Please design the battery bay in the belly of a toy robot; 150,000 a year. Datum: the bay's rim at z = 0, z up, x to the tail.

- It fills a belly window from x = -24.2 to 41.2 and y = ±17.6.
- It hangs from two chassis posts of 4.6 mm at (-14, 11) and (26, 0), which end at z = 19 and take 2.3 mm tapping screws.
- It holds a pack of 48 x 30 x 10 mm with a 2 mm foam pad on top, and above that a mated plug of 24 x 8.6 x 5.8 mm. The lead leaves upward, and its far plug needs a window of 6 x 7.8 mm.
- A slide switch of 6.7 x 12.7 x 6.4 mm sits at (36.4, -6). Its 3.9 mm square lever points down and travels 2.2 mm along y. Chassis posts hold it from above.
- The door closes from below. Its M2.5 screw at (36.5, 10) needs a brass insert, 3.5 mm across and 4 long, and room for a 4.5 x 0.8 mm retaining washer. Its front tab is 8 mm wide.

The pack must not rattle. Our moulds have no side cores.

Everything here goes in from above or below, so I let every hole and rib run along z. The box then comes out of a plain two-part mould, in ABS with 1.6 mm walls.

The depth of 19 mm is a stack: the pack, its pad, the plug and the ceiling. Ribs end 11.45 mm above the rim, where they squeeze the 2 mm pad by 0.55 mm, so the pack can't rattle. Two of these ribs stand 9.2 mm apart and hold the 8.6 mm plug between them, clear of the pack. Short ribs at the front stop the pack, and leave 4 mm there for its leads.

A flange behind the bay carries the switch in a pocket of 6.9 x 12.9 mm, with a slot of 4.3 x 6.5 mm for the lever's travel. Beside it a 7.2 mm boss takes the insert, behind a recess 1.2 mm deep for the washer. The insert's hole is 3.2 mm wide, and the insert is pressed in hot, so that it sinks 0.15 mm into the plastic all round. In a hole of 3.5 mm, no narrower than the insert, nothing would grip it and the door's screw could pull it out. In the ceiling a narrow slit leads from the plug's window to a 3 mm hole, into which the wires slide.

CAD program (CadQuery, mm):

```python
"""Battery box. The pack's foam pad lies on its ribs, and the plug between them; the switch sits beside it."""

import math
import cadquery as cq

WALL = 1.8
THIN = 1.6
BORE_DRAFT = 0.55
SCREW_HOLE = 2.5
PLAY = 0.2
INSERT = (3.5, 4)
RETAINER, RETAINER_ROOM, INSERT_BOSS = (4.5, 0.8), 1.2, 7.2
BAY_X = (-24, 32)
BAY_HALF = 17.3
BAY_DEPTH = 19
BAY_DECK = 41
BAY_SCREWS, DOOR_SCREW, BAY_WIRES, BAY_WINDOW = [(-14, 11), (26, 0)], (36.5, 10), (20.4, 0), (11.2, 17.2, 3.9)
SWITCH = (6.7, 12.7, 6.4)
SWITCH_AT = (36.4, -6)
SWITCH_LEVER = 3.9
SWITCH_TRAVEL = 2.2
PACK = (48, 30, 10)
PACK_SEAT = 11.45
PLUG = (24, 8.6, 5.8)
PLUG_X = -3


def prism(x0, y0, x1, y1, z0, z1, draft):
    """The outline drawn from z0 to z1; it narrows by draft on the way."""
    narrow = 2 * abs(z1 - z0) * math.tan(math.radians(draft))
    return (
        cq.Workplane("XY", origin=((x0 + x1) / 2, (y0 + y1) / 2, z0))
        .rect(x1 - x0, y1 - y0)
        .workplane(offset=z1 - z0)
        .rect(x1 - x0 - narrow, y1 - y0 - narrow)
        .loft(ruled=True)
    )


def post(x, y, d, z0, z1, draft=0.7):
    """A round post that is d across at z1, and widens by draft toward z0."""
    high = z1 - z0
    return cq.Workplane(obj=cq.Solid.makeCone(d / 2 + high * math.tan(math.radians(draft)), d / 2, high, cq.Vector(x, y, z0)))


def rib(x0, y0, x1, y1, z0, z1, draft=0.7):
    """A block that has these sizes at z1, and widens by draft toward z0."""
    return prism(x0, y0, x1, y1, z1, z0, -draft)


def block(x0, x1, y0, y1, z0, z1):
    return cq.Workplane("XY").box(x1 - x0, y1 - y0, z1 - z0, centered=False).translate((x0, y0, z0))


def bay_form(inset):
    return prism(BAY_X[0] + inset, -BAY_HALF + inset, BAY_X[1] - inset, BAY_HALF - inset, -inset, BAY_DEPTH - inset, 0.7)


(x, y), (wide, long, _), slot = SWITCH_AT, SWITCH, SWITCH_LEVER / 2 + PLAY

# the box, and the deck beside it with the door screw's boss and the switch's block
part = (
    bay_form(0)
    .union(block(BAY_X[1] - 1, BAY_DECK, -BAY_HALF, BAY_HALF, 0, WALL))
    .union(post(*DOOR_SCREW, INSERT_BOSS, 1, 7.8))
    .union(rib(BAY_X[1] - 1, DOOR_SCREW[1] - 2, DOOR_SCREW[0], DOOR_SCREW[1] + 2, 1, 7.4))
    .union(rib(BAY_X[1] - 1, y - long / 2 - 1.3, BAY_DECK - 0.1, y + long / 2 + 1.3, 1, WALL + 3))
)

# the room inside, less the ribs that stand in it
room = bay_form(THIN)
for side in (1, -1):
    room = room.cut(rib(BAY_X[0], side * 5.2 - 0.6, BAY_X[1], side * 5.2 + 0.6, BAY_DEPTH, PACK_SEAT))
    room = room.cut(rib(BAY_X[0], side * 10 - 0.6, BAY_X[1] - THIN - PACK[0] - 0.7, side * 10 + 0.6, BAY_DEPTH, -2))
    for end in (1, -1):
        web_x, web_y = PLUG_X + end * (PLUG[0] / 2 + 0.9), side * 4.1
        room = room.cut(rib(web_x - 0.6, web_y - 1.1, web_x + 0.6, web_y + 1.1, BAY_DEPTH, PACK_SEAT))
part = part.cut(room)

# the switch with its lever's slot, and the door's notch
part = (
    part.cut(block(x - wide / 2 - 0.1, x + wide / 2 + 0.1, y - long / 2 - 0.1, y + long / 2 + 0.1, WALL, 8))
    .cut(block(x - slot, x + slot, y - slot - SWITCH_TRAVEL / 2, y + slot + SWITCH_TRAVEL / 2, -1, 3))
    .cut(block(BAY_X[0] - 1, BAY_X[0] + 3, -4.2, 4.2, -1, 2))
)

# room for the door screw's retaining washer, and behind it the hole for the brass insert, which is pressed in hot and so needs a narrower hole
part = (
    part.cut(post(*DOOR_SCREW, RETAINER[0] + 0.3, -0.1, RETAINER_ROOM, BORE_DRAFT))
    .cut(cq.Workplane("XY").center(*DOOR_SCREW).circle((INSERT[0] - 0.3) / 2).extrude(RETAINER_ROOM + INSERT[1] + 1))
    .cut(cq.Workplane("XY", origin=(0, 0, 12)).pushPoints(BAY_SCREWS).circle(SCREW_HOLE / 2).extrude(10))
)

x0, x1, half = BAY_WINDOW  # the lead's JST XH plug goes through the window, and its wires slide through the slit into their hole
part = (
    part.cut(block(x0, x1, -half, half, BAY_DEPTH - THIN - 0.1, 22))
    .cut(block(x1 - 1, BAY_WIRES[0], -0.65, 0.65, BAY_DEPTH - THIN - 0.1, 22))
    .cut(cq.Workplane("XY", origin=(0, 0, 12)).center(*BAY_WIRES).circle(3 / 2).extrude(10))
)

result = part
```
